On a hoist's 25 mm drive axle, a chain sprocket ends 5 mm short of a 6205 bearing, and something must hold that distance while turning with both at 47 rpm. It may touch only the bearing's inner ring, which is 33.6 mm outside, and it must also stop the sprocket's key, which stands 3 mm above the shaft and ends just inside the sprocket's face. End thrust is light, the air is damp and acid, and 20 are needed a year.

A flat ring does this, and its 5 mm thickness is a stock plate. I therefore cut it by laser from S235 and leave both faces as rolled, with no turning.

The outside is 33 mm, just under the 33.6 mm inner ring, so the ring cannot rub on the bearing's seal. The bore is 25.3 mm: it slides over the axle easily, and it needs no close fit because it only spaces.

There is no keyway in the bore. The key stands 3 mm above the shaft and meets the ring's face, so it cannot creep out of the sprocket towards the bearing. Tumbling takes off the cut edges, which could otherwise hold the ring away from its neighbours, and zinc plating protects it.

CAD program (CadQuery, mm):

```python
"""Sprocket ring."""

import cadquery as cq

HUB_L = 70
BEARING_AT = 66
SPACER_L = BEARING_AT - HUB_L / 2
SPROCKET_L = 21
SPROCKET_RING = (33, 25.3, (SPACER_L - SPROCKET_L) / 2)


def ring(d, bore, height):
    return cq.Workplane("XY").circle(d / 2).circle(bore / 2).extrude(height)


result = ring(*SPROCKET_RING)
```
